Design the plate behind a toy cockroach's head, together with the top of the head and its eyes. Datum: x back from the face, z up from the floor, all in mm.

The belly under it has a flat rim at z 14.2, with an oval jaw 6.1 long and 7.6 wide from x -0.3, and three 2.4 pegs: one at (7, 0) up to z 19.6, and two at (10.2, ±4.6) up to z 19.2, which stand on posts that end at z 16.1. The antennae's soft hub, 5.4 across, sits on the middle peg from z 14.2 to 16.1 and must be held down. From it two 1.5 thick antennae run forward, through (5.8, ±1.2) and (0, ±2.7), with their centres at z 15.2 to 15.6.

Behind, the wings begin at a shallow V with its point at x 14.4, before a 6 mm round, and its arms swept 13° forward. Expect a 70 N pull under one side rim, 9 from the centre. We build 1,000,000 toys a year.

Two posts and a hub that end at one common height, z 16.1, settle the inside. I put a socket boss over each peg, 3.6 mm across, ending at that height. The middle boss presses the hub down, and the outer two stand on the posts. Glue in the sockets holds the shield, so no screw shows outside.

A 70 N pull 9 mm off centre levers about the far peg: 70 × 13.6 / 9.2 = 103 N on the near one. With about 20 mm² of glue round that peg the shear is some 5 MPa, which a pull test has to confirm.

The piece is injection moulded in ABS, with a 0.9 mm wall in the shield. The antennae leave through two arches, 1.9 mm wide and open below, so the core forms them in a straight pull and the antennae can be laid in before the shield goes on. The rear edge is cut to the wings' V, with a gap that opens upward from 0.3 mm, and rounded by 0.7 mm.

The core also hollows the head from below to a 0.9 mm wall, open to the room behind it. Left solid ahead of x 2.9 but for the arches, the head would put some 3 mm of ABS beside a 0.9 mm wall, and the face would sink. The eyes and brow stand proud of the head's wall and bring it to about 1.4 mm, so the first mouldings have to be looked over for a faint sink there.

Socket bosses 4.6 mm across would have walls of 1 to 1.1 mm, thicker than the skin they stand on, and would leave sink marks on the plate. At 3.6 mm across they have just under 0.6 mm at the root. The middle one still presses on the hub with a ring 0.3 mm wide. The near boss carries its 103 N on about 5.3 mm² at the peg's top, some 19 MPa against about 40 MPa for ABS.

The part in CadQuery (millimetres):

```python
"""Neck shield."""

import math
import cadquery as cq

PARTING = 14.2  # the belly's rim, level with the shield's underside
DRAFT = 0.6  # degrees, on ribs and bosses
ROOT_R = 0.3
PLAY = 0.2  # the play of a peg or spigot, on its diameter
SHIELD_ROWS = [(2, 2.4, 16.8), (2.9, 4.1, 18.8), (4, 5.5, 20), (5.8, 7.3, 21.2), (8, 8.8, 21.8), (10.2, 9.3, 22.1), (12, 8.8, 22.2), (13.5, 7.7, 22.1), (15.5, 5.6, 21.8)]
SHIELD_FULL, SHIELD_WALL, SHIELD_EDGE_R = 2.5, 0.9, 0.7
CROWN_ROWS = [(-0.3, 1.7, 16.2), (0.2, 2.8, 17.5), (0.9, 3.6, 18.4), (1.8, 3.9, 18.9), (2.8, 3.8, 18.7), (3.8, 3.3, 17.8), (4.6, 2.6, 16.4)]
EYE_ROWS, EYE_Y = [(0.7, 0.5, 15.8), (1.2, 1.3, 17.2), (2.3, 1.8, 18.1), (3.4, 1.3, 17.3), (3.9, 0.5, 15.9)], 2.6
BROW_ROWS = [(-0.7, 0.5, 15.2), (-0.45, 1.2, 16.6), (0, 1.5, 17.5), (0.7, 1.3, 18), (1.2, 0.8, 17.8)]
CROWN_FULL, EYE_FULL = 2.8, 2.4
SEAM_X, SEAM_SWEEP, SEAM_R, SEAM_GAP = 14.2, 13, 6, 0.3
HUB_X = 7.0
HUB_DEPTH = 1.9
HUB_Z = PARTING + HUB_DEPTH / 2
ANTENNA = [(5.8, -1.2, HUB_Z), (3, -1.9, 15.2), (0, -2.7, 15.6), (-6, -4.4, 17.3), (-12, -5.9, 19.3), (-18, -7.4, 21.6), (-24, -9.6, 24.6), (-30, -12.3, 27.9),
           (-36, -15.3, 31.5), (-42.6, -18.8, 35.5)]
SOCKET_WIDTH = 1.9
SOCKET_TOP = 16.8
NECK_PEGS = [(HUB_X, 0, 19.6), (10.2, -4.6, 19.2), (10.2, 4.6, 19.2)]
PEG_D = 2.4
NECK_SEAT = PARTING + HUB_DEPTH
PEG_WALL = 0.5  # a socket boss's wall at its tip, thin enough to leave no sink in the skin
PEG_HOLE, PEG_BOSS_D = PEG_D + PLAY, PEG_D + PLAY + 2 * PEG_WALL


def lean(height, degrees=DRAFT):
    return height * math.tan(math.radians(degrees))


def arch(x, half, base, crown, full):
    """A body's section at x: half a superellipse that leans in by 2 degrees from its base."""
    slant = min(lean(abs(crown - base), 2), half / 3)
    turns = [k * math.pi / 200 for k in range(201)]
    rises = [math.sin(t) ** (2 / full) if 0 < k < 200 else 0 for k, t in enumerate(turns)]
    fine = cq.Wire.makePolygon([cq.Vector(x, (half - slant * r) * math.copysign(abs(math.cos(t)) ** (2 / full), math.cos(t)), base + (crown - base) * r)
                                for t, r in zip(turns, rises)])
    points = fine.positions([k / 12 for k in range(13)])
    ways = [cq.Vector(0, -slant, way * (crown - base)).normalized() * (fine.Length() / 12) for way in (1, -1)]
    return cq.Wire.assembleEdges([
        cq.Edge.makeSpline(points, tangents=ways, parameters=[float(k) for k in range(13)], scale=False),
        cq.Edge.makeLine(points[-1], points[0]),
    ])


def stations(rows, count):
    """Rows at even steps along the smooth line through the given ones."""
    line = cq.Edge.makeSpline([cq.Vector(*r) for r in rows])
    return [p.toTuple() for p in line.positions([k / (count - 1) for k in range(count)])]


def inset(rows, base, wall):
    """The rows of the room inside a wall, as a ball of that radius rolls along it."""
    fine, room = stations(rows, 600), []
    for x, _, _ in fine:
        near = [(r, math.sqrt(wall ** 2 - (r[0] - x) ** 2)) for r in fine if abs(r[0] - x) < wall]
        half, high = min(r[1] - s for r, s in near), min(r[2] - base - s for r, s in near)
        if fine[0][0] + wall < x < fine[-1][0] - wall and half > 0.8 and high > 0.5:
            room.append((x, half, base + high))
    return [room[round(k * (len(room) - 1) / 23)] for k in range(24)]


def hull(rows, full, wall=0.0, base=PARTING, count=24):
    """A smooth solid through the rows, flat at base. With a wall it is the room inside, which runs past the base."""
    rows = inset(rows, base, wall) if wall else rows
    solid = cq.Solid.makeLoft([arch(x, half, base - 0.3, crown, full) for x, half, crown in stations(rows, count)])
    floor = base - (0.2 if wall else 0)
    return cq.Workplane("XY", origin=(0, 0, floor)).rect(60, 60).extrude(20).intersect(solid)


def boss(x, y, d, root, tip):
    """A drafted boss, peg or cored hole that has its diameter at its tip."""
    height = abs(tip - root)
    return cq.Solid.makeCone(d / 2 + lean(height), d / 2, height, cq.Vector(x, y, root), cq.Vector(0, 0, math.copysign(1, tip - root)))


def lead_in(x, y, z, d, size):
    """The chamfer at the mouth of a hole that goes up from z."""
    return cq.Solid.makeCone(d / 2 + size, d / 2 - 0.1, size + 0.1, cq.Vector(x, y, z), cq.Vector(0, 0, 1))


def seam():
    """All that lies behind the shield's edge of the seam; the gap opens upward."""
    back = lean(20, SEAM_SWEEP)
    sweep = math.radians(SEAM_SWEEP)
    half = SEAM_R * math.sin(sweep)  # half the width of the rounded nose
    sections = []
    for z in (PARTING - 1, 30):
        x = SEAM_X - (SEAM_GAP / 2 + lean(z - PARTING, 1))
        sections.append(
            cq.Workplane("XY", origin=(0, 0, z))
            .moveTo(x - lean(half, SEAM_SWEEP), -half)
            .threePointArc((x + SEAM_R - SEAM_R / math.cos(sweep), 0), (x - lean(half, SEAM_SWEEP), half))
            .lineTo(x - back, 20)
            .lineTo(x + 20, 20)
            .lineTo(x + 20, -20)
            .lineTo(x - back, -20)
            .close()
            .val()
        )
    return cq.Solid.makeLoft(sections, True)


def antenna_sockets(reach=8.0):
    """Two arches, open below, by which the antennae leave the head."""
    inner, outer = cq.Vector(*ANTENNA[0]), cq.Vector(*ANTENNA[2])
    way = cq.Vector(outer.x - inner.x, outer.y - inner.y, 0).normalized()
    r = SOCKET_WIDTH / 2
    socket = (
        cq.Workplane(cq.Plane(origin=(inner.x, inner.y, 0), xDir=cq.Vector(0, 0, 1).cross(way), normal=way))
        .moveTo(-r, SOCKET_TOP - r + 0.05)
        .threePointArc((0, SOCKET_TOP), (r, SOCKET_TOP - r + 0.05))
        .lineTo(r + 0.1, PARTING - 0.1)
        .lineTo(-r - 0.1, PARTING - 0.1)
        .close()
        .extrude(reach)
    )
    return socket.union(socket.mirror("XZ"))


def shield_body(wall=0.0):
    return hull(SHIELD_ROWS, SHIELD_FULL, wall, count=16)


def on_seam_rim(edge):
    """The upper edges of the seam's face, without the upright ones beside its nose."""
    box = edge.BoundingBox()
    return box.zmax > PARTING + 0.5 and box.xmin > 2.5 and box.ylen > 0.5


room = shield_body(SHIELD_WALL)
mid_skin = shield_body(SHIELD_WALL / 2)

shield = shield_body().cut(seam())
shield = shield.edges().filter(on_seam_rim).fillet(SHIELD_EDGE_R)

# Crown of the head, brow and eyes
shield = shield.union(hull(CROWN_ROWS, CROWN_FULL, count=10))
shield = shield.union(hull(BROW_ROWS, EYE_FULL, count=9))
eye = hull(EYE_ROWS, EYE_FULL, count=9)
for y in (-EYE_Y, EYE_Y):
    shield = shield.union(eye.translate((0, y, 0)))
shield = shield.cut(room).cut(antenna_sockets())

# Sockets for the belly's pegs; the middle one holds the antennae's hub down, and the others stand on the posts
for x, y, _ in NECK_PEGS:
    shield = shield.union(mid_skin.intersect(boss(x, y, PEG_BOSS_D, 23, NECK_SEAT)))
    root = cq.selectors.BoxSelector((x - 2.2, y - 2.2, NECK_SEAT + 1), (x + 2.2, y + 2.2, 23), boundingbox=True)
    shield = shield.edges(root).fillet(ROOT_R)
    shield = shield.cut(room.intersect(boss(x, y, PEG_HOLE - 0.1, PARTING, 23)))
    shield = shield.cut(lead_in(x, y, NECK_SEAT, PEG_HOLE, 0.2))

# The head is hollow too, and open to the room behind it
shield = shield.cut(hull(CROWN_ROWS, CROWN_FULL, SHIELD_WALL, count=10))

result = shield
```
